A flat crevice nozzle is to carry a brush that surrounds its mouth for dusting and slides back for gaps. Distances are rearward from the nozzle's tip, on its axis. The nozzle is 28 x 11.5 mm with rounded corners, and its mouth is cut 33 degrees off square, with the top edge foremost. At 83.5 mm it starts to widen. Its top has a pocket from 25.7 to 28.5 mm, 5.9 mm wide and 0.9 mm deep with square walls, for the forward position. A second pocket, 49 mm further back and 0.6 mm deep, has a sloping front wall. Bristles come as tufts 3 mm across. In dusting, the brush may be pushed back with 30 N and must stay forward until the user presses a button. Household dust; 100,000 a year.

Polypropylene is chosen because it bears repeated flexing, so the lock can be moulded in one piece with the sleeve.

The sleeve has 2 mm walls and ends 34.5 mm behind the tip. Its roof is raised to make room for the lock, and is only 1.4 mm thick at the torsion bars. After 49 mm of travel it meets the nozzle's widening, which stops it. Its bore is closest at the lock, 0.12 mm a side, and opens both ways, so two cores can meet there.

Slots free a rocker that hangs on two torsion bars, each 3.2 mm wide and 6.2 mm long. A button in front of the bars tips it. Its peg, 5.5 mm wide, sits 0.85 mm deep in the pocket; 7 degrees of tilt lifts the peg's near edge by 9.3 × tan 7° = 1.1 mm, enough to free it. The peg lies behind and below the bars, so a push on the brush presses it deeper. At 30 N it bears 30 / (5.5 × 0.85) = 6.4 MPa.

The flange follows the 33 degree mouth and has 20 holes, 3.2 mm deep, for the tufts.

CAD program (CadQuery, mm):

```python
"""Brush collar. Pressing the button tips the rocker, which lifts its peg out of the nozzle.

x runs rearward along the nozzle's axis and z up; the nozzle's tip is at x = -128."""

from math import radians, tan
import cadquery as cq

WALL = 2
TUBE_W = 28
TUBE_H = 11.5
TIP_X = -128
RAKE = 33
SLEEVE_X = -93.5
PEG_X = -101
FLANGE_T = 5.6
PIVOT_X = PEG_X - 10.5
ROCKER_W = 9
ROCKER_FRONT = 11.3
SLOT = 1.2
PEG_L, PEG_W, PEG_H, BAR_W, BAR_ROOT, BAR_Y, ROOF_Z = 2.4, 5.5, 0.85, 3.2, 2, 8.2, TUBE_H / 2 + 1.3
TUFT_D = 3
TUFT_DEPTH = 3.2
TUFT_Y = 17.6
TUFT_Z = 9.9


def pad(x, length, half_w, z0, z1, r, draft):
    """A rounded block along x; it narrows by the draft as it goes, or widens if that is negative."""
    d = abs(length) * tan(radians(draft))
    start = cq.Sketch().rect(2 * half_w, z1 - z0)
    end = cq.Sketch().rect(2 * (half_w - d), z1 - z0 - 2 * d)
    if r:
        start = start.vertices().fillet(r)
        end = end.vertices().fillet(r - d)
    return (
        cq.Workplane("YZ", origin=(x, 0, (z0 + z1) / 2))
        .placeSketch(start, end.moved(cq.Location(cq.Vector(0, 0, length))))
        .loft(ruled=True)
    )


def flat_tube(x, length, more):
    h = TUBE_H / 2 + more
    return pad(x, length, TUBE_W / 2 + more, -h, h, h - 1, -1.1)


def raked(x, z):
    """The point at height z on the raked plane through x."""
    return (x - z * tan(radians(RAKE)), z)


TUFTS = [(y, z) for z in (-TUFT_Z, TUFT_Z) for y in (-14.4, -9.6, -4.8, 0, 4.8, 9.6, 14.4)] + [(y, z) for y in (-TUFT_Y, TUFT_Y) for z in (-4.8, 0, 4.8)]
TUFT_ROOTS = [(TIP_X - z * tan(radians(RAKE)) + TUFT_DEPTH, y, z) for y, z in TUFTS]


def sleeve_bore(length):
    """The brush collar's bore is closest at the peg, and widens toward both ends."""
    return flat_tube(PEG_X, length, 0.12).union(pad(PEG_X, length, BAR_Y, 0, ROOF_Z, 0, -1.1))


top, bar, y, front, rear = TUBE_H / 2 + WALL + 0.3, BAR_W / 2, ROCKER_W / 2, PEG_X - PEG_L / 2, PEG_X + PEG_L / 2

flange = pad(TIP_X - 10, 26, TUFT_Y + 3.4, -TUFT_Z - 2.6, TUFT_Z + 2.6, 6.5, 1).intersect(
    cq.Workplane("XZ")
    .polyline([raked(TIP_X, -20), raked(TIP_X + FLANGE_T, -20), raked(TIP_X + FLANGE_T, 20), raked(TIP_X, 20)])
    .close()
    .extrude(30, both=True)
)

sleeve_length = TIP_X - SLEEVE_X - 8
part = (
    flat_tube(SLEEVE_X, sleeve_length, WALL)
    .union(pad(SLEEVE_X, sleeve_length, 9, top - 1, top + 0.3, 0.5, -1.1))
    .intersect(
        cq.Workplane("XZ")
        .polyline([raked(TIP_X + 1, -20), (SLEEVE_X + 1, -20), (SLEEVE_X + 1, 20), raked(TIP_X + 1, 20)])
        .close()
        .extrude(30, both=True)
    )
    .union(flange)
    .union(cq.Workplane("XY", origin=(PIVOT_X - 7, 0, top - 2.6)).sphere(5))
)
part = part.union(
    cq.Workplane("XZ")
    .polyline([(PIVOT_X - 7, top), (rear, top), (PIVOT_X + bar, top + 1.3), (PIVOT_X - 7, top + 1.4)])
    .close()
    .extrude(BAR_ROOT, both=True)
)
part = part.cut(cq.Workplane("XZ").center(SLEEVE_X + 3.5, -0.5).circle(7.5).extrude(20, both=True))
part = part.cut(sleeve_bore(12)).cut(sleeve_bore(-45))

for way, end in ((-1, ROCKER_FRONT), (1, rear - PIVOT_X)):  # the slots round either arm and along the torsion bars
    half = [(end, y), (bar + SLOT, y), (bar + SLOT, BAR_ROOT), (bar, BAR_ROOT), (bar, BAR_Y), (bar + SLOT, BAR_Y), (bar + SLOT, y + SLOT), (end + SLOT, y + SLOT)]
    part = part.cut(
        cq.Workplane("XY", origin=(0, 0, TUBE_H / 2 + 0.5))
        .polyline([(PIVOT_X + way * u, v) for u, v in half + [(u, -v) for u, v in half[::-1]]])
        .close()
        .extrude(5)
    )

part = part.union(
    cq.Workplane("XZ")
    .polyline([(PIVOT_X + bar + SLOT, ROOF_Z + 0.3), (front, TUBE_H / 2 + 0.3), (front, TUBE_H / 2 - PEG_H), (rear, TUBE_H / 2 - PEG_H), (rear, ROOF_Z + 0.3)])
    .close()
    .extrude(PEG_W / 2, both=True)
)

for root in TUFT_ROOTS:
    part = part.cut(
        cq.Workplane(obj=cq.Solid.makeCone(TUFT_D / 2 - 0.08, TUFT_D / 2, TUFT_DEPTH + 2, cq.Vector(*root), cq.Vector(-1, 0, 0)))
    )

result = part
```
